A shaken tray rides on steel leaf flexures, and where the leaves are gripped they would fret. We need a separator for every contact face in the grips.

Each grip holds two spring steel leaves, 0.76 mm thick and 25.4 mm wide, between blocks of 9.525 x 25.4 mm whose long edges are rounded to 1 mm. One separator lies under, between and over the leaves.

From the grip's centre: a 3 mm dowel passes through the middle, and M3 screws pass 6 mm either side along the 25.4 mm width. The dowel locates the leaves, not this piece.

The leaves bend 1.5 mm each way at about 40 Hz for years. The whole pack, leaves included, may be up to 3 mm high. A cell uses 24, so 4,800 a year.

Steel rubbing on steel under small, fast movements makes rust-like debris and starts cracks. A softer, different metal between the faces takes that wear, so the shim is brass.

It is 0.3 mm thick. Three shims and two leaves make 2.42 mm, inside the 3 mm allowed, and so thin a layer adds little give to the grip.

The outline matches the block, 9.525 x 25.4 mm. It therefore also covers the 1 mm strip along each rounded edge, where a bending leaf touches and lifts.

All three holes are 3.4 mm. The dowel passes freely, because a thin shim should not compete with the leaves for location. The shims are laser-cut from strip, with 1 mm corners, and tumbled: a burr would hold the pack open and mark a leaf.

The model, in FreeCAD:

```python
"""Flexure shim. Keeps the leaves from fretting on each other and on what grips them."""

import FreeCAD as App
import Part
from FreeCAD import Vector

CLEAR = {2.5: 2.9, 3: 3.4, 4: 4.5, 5: 5.5, 6: 6.6, 8: 9}
SHIM_T = 0.3
FLEXURE_SCREW_PITCH = 12
PUSH_ROD = (9.525, 25.4)  # the block that grips the leaves


def in_pairs(points):
    """The two screws of each grip, either side of its middle."""
    return [(x, y + s * FLEXURE_SCREW_PITCH / 2) for x, y in points for s in (-1, 1)]


length = PUSH_ROD[0]
grips = [0]
t = SHIM_T
dowel_hole = CLEAR[3]

places = [(x, 0) for x in grips]
plate = Part.makeBox(length, PUSH_ROD[1], t, Vector(-length / 2, -PUSH_ROD[1] / 2, 0))
corners = [e for e in plate.Edges if abs(e.CenterOfMass.z - t / 2) < 1e-6]
plate = plate.makeFillet(1, corners)
for points, d in ((in_pairs(places), CLEAR[3]), (places, dowel_hole)):
    for x, y in points:
        plate = plate.cut(Part.makeCylinder(d / 2, t + 2, Vector(x, y, -1)))

result = plate
Part.show(result)
```
